An installer closes a shielded network plug by pressing this part up into its metal shell with pliers. It carries the wire block with it and cradles the cable's braid.

Sizes in mm; y runs back from the front of the plug's nose (the latch bridge stands 1.2 ahead of it), z up from the plug's underside.
- Shell channel: 11.9 wide at z 0, closing 1° a side, rear end y 38.5.
- Shell's side notches: y 25.1–31.1, up to z 7.4, 13.3 across the outside. Ahead of them the shell's sides are open below z 5, forward to y 18.4; the plug body's wings stand there at z 2.9–5, back to y 25.0, with the wire block's sides below them.
- Shell's wall windows: y 33.3–36.7, z 2.0–4.4. The walls can spring out only 0.2 each.
- Wire block: 11.5 wide, rear face y 28.55; two side arms with 0.3 barbs at y 28.45–30.05, z 1.05–3.35; lugs from z 6.4 up, y 25.7–28.55. Under the wings, a step in each side takes a toe on the cheek: it is open to the rear from y 23.6, and its floor rises from z 1.3 at y 25.65, where the side ends, to 1.6 at the front.
- Braid: 5 to 7.2 across, pressed down by up to 5 N at y 31.5–38.3.
- It must complete the screen and conduct. Yearly need: 300,000.

It has to screen, conduct and take the pliers' force, so it is die-cast zinc with nickel plating. The trough and the cheeks' inner faces open along the core's pull; two slides form windows and catches.

Two cheeks fill the shell's notches with 0.1 at each end. They guide the stroke, and their windows take the wire block's barbs. Each cheek steps down to z 6.3 to pass under the block's lugs.

The catches stand 0.2 into the shell's windows, which is all its walls can spring. A pad under each bears on the wall and centres the cover, so neither catch loses depth to side play.

Three ribs cradle the braid on a radius of 3.75, just over the largest braid's 3.6. Their tips are 0.6 wide, so the spring's force acts on narrow lines. Flat soles at z 0 give the pliers a bearing level with the shell.

CAD program (FreeCAD, mm):

```python
"""Cover."""

from math import radians, tan
import FreeCAD as App
import Part
from FreeCAD import Vector

WIDTH = 13.3
LENGTH = 38.5
WALL = 0.7
DRAFT = 1
PLAY = 0.1
EDGE_R = 0.3
SIDE_X = WIDTH / 2
NOTCH_Y0 = 25.1
NOTCH_Y1 = 31.1
NOTCH_Z = 7.4
NOTCH_R = 0.8
REAR_WINDOW = (33.3, 36.7, 2.0, 4.4)
ZINC_BARB, BARB_LAND = 0.2, 0.5  # how far a catch stands into its window, where zinc must spring; the flat under its ramp
FLOOR_Z0, FLOOR_Z1, FLOOR_Y = 0.2, 1.0, 25.7
CHEEK_Z, TAB_Y, TOE_Y, TOE_Z0, TOE_Z1, TOE_LEAD = 6.3, 28.7, 23.7, 1.35, 2.8, 0.3
CHEEK_WINDOW = (28.4, 30.1, FLOOR_Z1, 3.4)
TROUGH_X, TROUGH_Z, TROUGH_R, BED_Z = 4.9, 5.2, 2.5, 0.65  # cable trough
RIB_YS, RIB_W, RIB_TIP, RIB_Z, CRADLE_R, CRADLE = (33.4, 35.1, 36.8), 1.0, 0.6, 0.9, 3.75, 120  # three arcs centre the cable
CATCH_INSET = 1.1  # the cover's catches stand far back in their windows, where the shell spreads most easily


def slab(width, y0, y1, z0, z1, taper=0):
    """A block on the centre line that narrows from z0 to z1 by the taper."""
    x, y, height = width / 2, (y1 - y0) / 2, z1 - z0
    inset = height * tan(radians(taper))
    block = Part.makeWedge(-x, 0, -y, inset - y, inset - x, x, height, y, y - inset, x - inset)
    block.Placement = App.Placement(Vector(0, (y0 + y1) / 2, z0), App.Rotation(Vector(1, 0, 0), 90))
    return block


def polygon(points):
    return Part.Face(Part.makePolygon(points + points[:1]))


def flanks(corners):
    """A side outline (y, z) across the full width."""
    return polygon([Vector(-SIDE_X, y, z) for y, z in corners]).extrude(Vector(WIDTH, 0, 0))


def lengthwise(corners, y0, y1):
    """A section (x, z) from y0 back to y1."""
    return polygon([Vector(x, y0, z) for x, z in corners]).extrude(Vector(0, y1 - y0, 0))


def fillet(shape, radius, centres):
    """Round the edges that have their middles at the given points."""
    edges = [e for e in shape.Edges if any((e.CenterOfMass - c).Length < 0.001 for c in centres)]
    return shape.makeFillet(radius, edges)


def symmetric(half):
    return half + [(-x, z) for x, z in reversed(half)]


def box(y0, y1, z0, z1):
    return [(y0, z0), (y1, z0), (y1, z1), (y0, z1)]


def lean(height):
    return height * tan(radians(DRAFT))


def rear_room(z):
    return SIDE_X - WALL - lean(z)


def cheek_room(z):
    return SIDE_X - WALL - lean(NOTCH_Z - z)


wall_x, trough_y = rear_room(0) - PLAY, NOTCH_Y1 - WALL

# Floor and two cheeks, each with a tab, a toe and a window
cover = flanks([
    (FLOOR_Y, FLOOR_Z0), (NOTCH_Y1 - PLAY, FLOOR_Z0), (NOTCH_Y1 - PLAY, NOTCH_Z - PLAY),
    (TAB_Y, NOTCH_Z - PLAY), (TAB_Y, CHEEK_Z), (NOTCH_Y0 + PLAY, CHEEK_Z),
    (NOTCH_Y0 + PLAY, TOE_Z1), (TOE_Y, TOE_Z1), (TOE_Y, TOE_Z0 + TOE_LEAD), (FLOOR_Y, TOE_Z0),
])
for y, z, radius in [
    (NOTCH_Y1 - PLAY, NOTCH_Z - PLAY, NOTCH_R),
    (TAB_Y, NOTCH_Z - PLAY, EDGE_R),
    (NOTCH_Y0 + PLAY, CHEEK_Z, EDGE_R),
    (TOE_Y, TOE_Z1, EDGE_R),
]:
    cover = fillet(cover, radius, [Vector(0, y, z)])

room = [(TROUGH_X, BED_Z), (TROUGH_X, FLOOR_Z1), (cheek_room(FLOOR_Z1), FLOOR_Z1), (cheek_room(NOTCH_Z), NOTCH_Z)]
cover = cover.cut(lengthwise(symmetric(room), TOE_Y, NOTCH_Y1)).cut(flanks(box(*CHEEK_WINDOW)))

# Cable trough with its ribs, and a sole for the pliers, flush with the shell
trough = lengthwise(symmetric([(TROUGH_X, BED_Z), (TROUGH_X + 2 * lean(TROUGH_Z), TROUGH_Z)]), trough_y, LENGTH)
trough = fillet(trough, TROUGH_R, [Vector(x, (trough_y + LENGTH) / 2, BED_Z) for x in (-TROUGH_X, TROUGH_X)])
cover = (
    cover
    .fuse(slab(2 * wall_x, trough_y, LENGTH, 0, TROUGH_Z, DRAFT))
    .fuse(slab(2 * wall_x, FLOOR_Y, trough_y + PLAY, 0, FLOOR_Z0, DRAFT))
    .fuse(flanks([
        (trough_y, FLOOR_Z0), (NOTCH_Y1 - PLAY, FLOOR_Z0),
        (NOTCH_Y1 - PLAY, TROUGH_Z), (trough_y + lean(TROUGH_Z), TROUGH_Z),
    ]))
    .removeSplitter()
    .cut(trough)
)
cable_z = RIB_Z + CRADLE_R
root = cable_z - wall_x
axis = Vector(0, 0, cable_z), Vector(0, 1, 0)
for y in RIB_YS:
    rib = polygon([
        Vector(0, y - RIB_W / 2, root), Vector(0, y + RIB_W / 2, root),
        Vector(0, y + RIB_TIP / 2, RIB_Z), Vector(0, y - RIB_TIP / 2, RIB_Z),
    ])
    rib = rib.revolve(*axis, CRADLE).rotated(*axis, -CRADLE / 2)
    cover = cover.fuse(rib)
cover = cover.cut(slab(WIDTH, 0, LENGTH + 1, 2 * root, 0)).removeSplitter()

# Two catches; a pad under each bears on the shell's wall and centres the cover, so that both stand in full
y0, y1, sill, lintel = REAR_WINDOW
catch_x, catch_z = rear_room(sill) - PLAY, sill + PLAY
tip = catch_x + PLAY + ZINC_BARB
barb = [(catch_x - 0.1, catch_z), (tip, catch_z), (tip, catch_z + BARB_LAND), (catch_x - 0.1, lintel - 0.1)]
pad = [(wall_x - PLAY, 0), (rear_room(0), 0), (rear_room(catch_z), catch_z), (wall_x - PLAY, catch_z)]
for section in (barb, pad):
    catch = lengthwise(section, y0 + CATCH_INSET, y1 - EDGE_R)
    cover = cover.fuse(catch).fuse(catch.mirror(Vector(0, 0, 0), Vector(1, 0, 0)))

result = cover.removeSplitter()
Part.show(result)
```
